- Lid of the box in which a drone's battery socket and main power studs sit.
- Datum: centre of the lid's underside, x along the box.
- Box: 200 × 56 mm outside with 5 mm corners, bosses for 2.9 × 9.5 mm tapping screws at x ±89, y ±23.
- A 2 mm silicone gasket lies between; it seals when squeezed by a fifth, and no more.
- Socket: 56 × 22 mm at the centre, soldered to a board and standing up through the lid. Side knocks must not reach its joints.
- Studs: plus and minus at x ±48, y −12 and +12, with heavy cable lugs that could turn and touch. The board's face lies 20.2 mm below the datum.
- 52 V, 240 A; hose-down.
- 30,000 a year.

The lid has three jobs besides closing the box, and each costs only a little plastic in a flat moulding. The material is flame-retardant glass-filled nylon, because the studs beneath carry the whole battery current.

The plate is 3 mm thick. Its opening leaves 0.2 mm round the socket at the top and 0.12 mm at the underside, so the socket and its solder joints give only that little before a knock goes into the lid and box. Round stops under the ten screws are 1.6 mm high: the screws can be driven home, and beside them the 2 mm gasket is still squeezed by just a fifth.

The stops set that squeeze only beside the screws. With the corner screws alone, 178 mm apart along the long sides, a gasket that pushes back with only 0.5 N per mm of each rim would bow a free 2 mm plate by over 50 mm, and 0.4 mm already takes off all the squeeze. So each long side has three more screws, at x 0 and ±44.5, through ears at y ±32. With these, and 6000 MPa for damp nylon, the 3 mm plate bows by about 0.03 mm between screws and gives 0.04 mm at its ears, so the gasket keeps four fifths of its squeeze; a 2 mm plate would lose over half. The ears are 2 mm thick and the corner screws' heads are sunk by 1 mm, so the same screws serve everywhere. The ears end at y ±35, clear of the battery pack that slides down behind the box.

The box's designer is asked for a boss under each ear, outside the walls and so clear of the board and lugs: 7 mm across, joined by a web to the wall 0.5 mm away, level with the rim, and with the same screw hole as the corner bosses. Without these six the long sides do not seal.

Two ribs hang down between plus and minus, 26 mm long and 2.6 mm thick at the root. They end 0.2 mm above the board, so a lug that works loose turns against plastic instead of the other pole. They come with the lid, so nobody can forget to fit them.

The model, in FreeCAD:

```python
"""Power lid. It hugs the socket, and takes a knock off its solder joints."""

import math
import FreeCAD as App
import Part
from FreeCAD import Vector

DRAFT = 1.5
WALL = 2  # mouldings and small castings
ROOT_R = WALL / 4
CLEAR = {3: 3.4, 4: 4.5, 5: 5.5, 6: 6.6, 8: 8.4}  # ISO 273 clearance holes
SIDES = (1, -1)
POWER_PCB = 2.4
GASKET = 1.6
GASKET_STOP_D = 5.6
POWER_BOARD_LIFT = 9
POWER_BOX = (200, 56, 30)
POWER_LID_SCREWS = [(s * 89, t * 23) for s in SIDES for t in SIDES]
POWER_PLATE = 3  # stiff enough to hold the gasket down between screws
POWER_EAR_X = (-44.5, 0, 44.5)
POWER_EAR_SCREWS = [(x, s * 32) for x in POWER_EAR_X for s in SIDES]  # outside the gasket
POWER_RIB = (38, 64, -1.3, 1.3)


def tan(angle):
    return math.tan(math.radians(angle))


def rect(x0, x1, y0, y1, radius, inset, z):
    """Wire of a rectangle with round corners, at a height."""
    (x0, x1), (y0, y1) = sorted((x0, x1)), sorted((y0, y1))
    centres = [
        (x0 + radius, y0 + radius, 180),
        (x1 - radius, y0 + radius, 270),
        (x1 - radius, y1 - radius, 0),
        (x0 + radius, y1 - radius, 90),
    ]
    arcs = [Part.makeCircle(radius - inset, Vector(x, y, z), Vector(0, 0, 1), a, a + 90) for x, y, a in centres]
    edges = []
    for k, arc in enumerate(arcs):
        edges += [Part.makeLine(arcs[k - 1].Vertexes[-1].Point, arc.Vertexes[0].Point), arc]
    return Part.Wire(edges)


def panel(width, height):
    return -width / 2, width / 2, -height / 2, height / 2


def pad(sides, radius, start, end, draft=DRAFT, inset=0.0):
    """A round-cornered block between two heights; it narrows from start to end by the draft."""
    taper = abs(end - start) * tan(draft)
    return Part.makeLoft([rect(*sides, radius, inset, start), rect(*sides, radius, inset + taper, end)], True, True)


def posts(spots, d, start, end, draft=DRAFT):
    """A pattern of round bosses, or cored holes, d across at start."""
    height = abs(end - start)
    top = d / 2 - height * tan(draft)
    way = Vector(0, 0, 1 if end > start else -1)
    return [Part.makeCone(d / 2, top, height, Vector(x, y, start), way) for x, y in spots]


def inside_corners(piece):
    """The edges at which two faces of the lid meet in a notch."""
    edges = []
    for edge in piece.Edges:
        c = edge.CenterOfMass
        if abs(c.x) > 65:
            continue
        beside_ear = abs(c.z - POWER_PLATE / 2) < 0.01
        under_head = abs(c.z - WALL) < 0.01 and abs(c.y) < 29
        round_rib = abs(c.z) < 0.01 and abs(c.y) < 2
        if beside_ear or under_head or round_rib:
            edges.append(edge)
    return edges


SOCKET = (56, 22)  # the battery's blade socket

lid = pad(panel(*POWER_BOX[:2]), 5, 0, POWER_PLATE)
# an ear at each end of a bar across the plate
lid = lid.multiFuse([pad((x - 4, x + 4, -35, 35), 3, 0, POWER_PLATE) for x in POWER_EAR_X]).removeSplitter()
for s in SIDES:  # lowers the ears under the screws' heads
    lid = lid.cut(pad((-60, 60, s * 28.7, s * 40), 1, POWER_PLATE, WALL))

rib_end = POWER_BOARD_LIFT + POWER_PCB + 0.2 - POWER_BOX[2] - GASKET
ribs = [pad((s * POWER_RIB[0], s * POWER_RIB[1], *POWER_RIB[2:]), 1, 0, rib_end, draft=0.6) for s in SIDES]
lid = lid.multiFuse(ribs).removeSplitter()
lid = lid.makeFillet(ROOT_R, inside_corners(lid))

lid = lid.multiFuse(posts(POWER_LID_SCREWS + POWER_EAR_SCREWS, GASKET_STOP_D, 0, -GASKET)).removeSplitter()
lid = lid.cut(pad(panel(*SOCKET), 3, POWER_PLATE, 0, inset=-0.2))
lid = lid.cut(posts(POWER_LID_SCREWS, 6.5, POWER_PLATE, WALL))  # sinks the corner screws' heads
lid = lid.cut(posts(POWER_LID_SCREWS + POWER_EAR_SCREWS, CLEAR[3], WALL, -GASKET))

result = lid
Part.show(result)
```
